The trip lever of a breaker mechanism needs a shaft that turns with it between two fixed steel plates, 5 mm thick, with their inner faces 163 mm apart and 10.1 mm bearing holes in line. The lever is 8 mm thick, has an 11.9 mm bore, and its middle stands 43 mm from the left plate's inner face; it swings 43° at each trip. With the breaker closed a link pushes the lever up with 339 N and the latch holds its tail down with 95 N, so the shaft bears 244 N at the lever; it must stay in place without clips once both plates are fixed, and 1000 are needed a year for indoor equipment.

The two plates can keep the shaft in place themselves if it is thicker between them than in their holes. So it is 12 mm in diameter over 162.8 mm, with 10 mm journals turned at both ends. The shoulders leave 0.2 mm of end play in all, and no clip or washer is needed.

Bright C45 bar of 12 mm is used as bought, so only the ends are turned. The middle is knurled as far as the lever is pressed on; with the 11.9 mm bore this makes the lever and shaft turn as one. The movement then takes place in the two plates, 163 mm apart, which hold the lever upright far better than its own 8 mm bore would.

Bending at the lever is 244 × 43 × 120/163 = 7.7 N·m, or 7700/170 = 45 MPa.

Each journal passes through its plate and 1 mm beyond, so the whole hole bears. The ends have 0.5 mm chamfers for entering the holes. The total length is 175 mm.

CAD program (OpenSCAD, mm):

```openscad
// Lever shaft.

$fn = 96;

CHEEK_L = -80;
CHEEK_R = 83;
CHEEK_T = 5;
PIVOT_D = 10;
LEVER_SHAFT_D = 12;

CHEEK_GAP = CHEEK_R - CHEEK_L;
END_PLAY = 0.1;
d = LEVER_SHAFT_D;
end_d = PIVOT_D;
end_chamfer = 0.5;

bottom = -CHEEK_T - 1;
top = CHEEK_GAP + CHEEK_T + 1;

// Half section: radius along x, length along y
rotate_extrude()
    polygon([
        [0, bottom],
        [end_d / 2 - end_chamfer, bottom],
        [end_d / 2, bottom + end_chamfer],
        [end_d / 2, END_PLAY],
        [d / 2, END_PLAY],
        [d / 2, CHEEK_GAP - END_PLAY],
        [end_d / 2, CHEEK_GAP - END_PLAY],
        [end_d / 2, top - end_chamfer],
        [end_d / 2 - end_chamfer, top],
        [0, top]
    ]);
```
